- One of two fixed ears that hold the vertical hub of a swinging console arm.
- Datum: the hub pin's axis.
- Behind: a flat bracket plate, 110 mm wide, its face 40 mm from the axis.
- Between the ears: the hub, needing 128 mm.
- Through the lower ear passes the pin's collar, through the upper one a cap's spigot. Both are 41.95 mm, and the cap must slide to keep the hub under spring pressure.
- The arm puts 400 N at 720 mm from the axis. With the ears 140 mm apart, that is 2.1 kN sideways on each.
- Splashes; moved by hand.
- Wanted: 240 a year.

Both ears get the same 42 mm bore, so one part serves above and below. They are bored in line after welding; otherwise the cap's spigot could jam, and the friction that holds the arm would be lost.

The outline is a round end of 31 mm radius, which leaves 10 mm of steel round the bore, running into a root 60 mm wide on the bracket. In 12 mm plate, the sideways load bends the root with 2,100 x 40 / (12 x 60² / 6) = 12 MPa. That low figure leaves room for an operator who leans on the console.

S235 is laser-cut and welds to the bracket. The bore's mouths are chamfered 0.5 mm so that collar and spigot start easily.

CAD program (build123d, mm):

```python
"""Bracket ear."""

import math
from collections import namedtuple
from functools import cache
from build123d import *

def sin(degrees):
    return math.sin(math.radians(degrees))


def tan(degrees):
    return math.tan(math.radians(degrees))


Tube = namedtuple("Tube", "w h wall")
LEAD_IN = 0.5
ARM_PLATE_T = 12
HUB_OUT = 40
ARM = Tube(60, 60, 4)
HUB_SEAT = 42


def outline(*points, mode=Mode.ADD):
    """A polygon in the open sketch; a corner given as (u, v, radius) is rounded."""
    edges, ends = [], []
    for before, corner, after in zip(points[-1:] + points[:-1], points, points[1:] + points[:1]):
        tip = Vector(corner[:2])
        back, ahead = (Vector(before[:2]) - tip).normalized(), (Vector(after[:2]) - tip).normalized()
        radius, half = corner[2] if len(corner) > 2 else 0, back.get_angle(ahead) / 2
        start, end = (tip + way * (radius / tan(half)) for way in (back, ahead))
        if radius:
            edges.append(Edge.make_three_point_arc(start, tip + (back + ahead).normalized() * (radius / sin(half) - radius), end))
        ends.append((start, end))
    edges += [Edge.make_line(a[1], b[0]) for a, b in zip(ends, ends[1:] + ends[:1]) if (a[1] - b[0]).length > 1e-6]
    face = Face(Wire(edges))
    add(face if face.normal_at().Z > 0 else -face, mode=mode)


def discs(diameter, *centres, mode=Mode.SUBTRACT):
    """Round holes in the open sketch."""
    with Locations(*centres):
        Circle(diameter / 2, mode=mode)


def lead_in(piece, diameter):
    """Chamfers the mouths of the bore of that diameter, in the piece's top and bottom faces."""
    faces = piece.faces().filter_by(Plane.XY).sort_by(Axis.Z)
    mouths = [edge for face in (faces[0], faces[-1]) for edge in face.edges().filter_by(GeomType.CIRCLE) if edge.is_closed and math.isclose(2 * edge.radius, diameter)]
    chamfer(mouths, LEAD_IN)


def eye_lug(radius, hole, thickness, *root, countersunk=False):
    """A plate with a round end about its pin, drawn out to the points of its root."""
    with BuildPart() as lug:
        with BuildSketch():
            tangents = []
            for (u, v), sense in ((root[-1], 1), (root[0], -1)):
                angle = math.atan2(v, u) + sense * math.acos(radius / math.hypot(u, v))
                tangents.append((radius * math.cos(angle), radius * math.sin(angle)))
            outline(*root, tangents[0], (0, 0), tangents[1])
            Circle(radius)
            discs(hole, (0, 0))
        extrude(amount=thickness)
        if countersunk:  # only where the pin enters
            chamfer(lug.faces().sort_by(Axis.Z)[-1].inner_wires()[0].edges(), LEAD_IN)
        else:
            lead_in(lug, hole)
    return lug.part


@cache
def make_bracket_ear():
    return eye_lug(ARM.w / 2 + 1, HUB_SEAT, ARM_PLATE_T, (ARM.w / 2, HUB_OUT), (-ARM.w / 2, HUB_OUT))


result = make_bracket_ear()
```
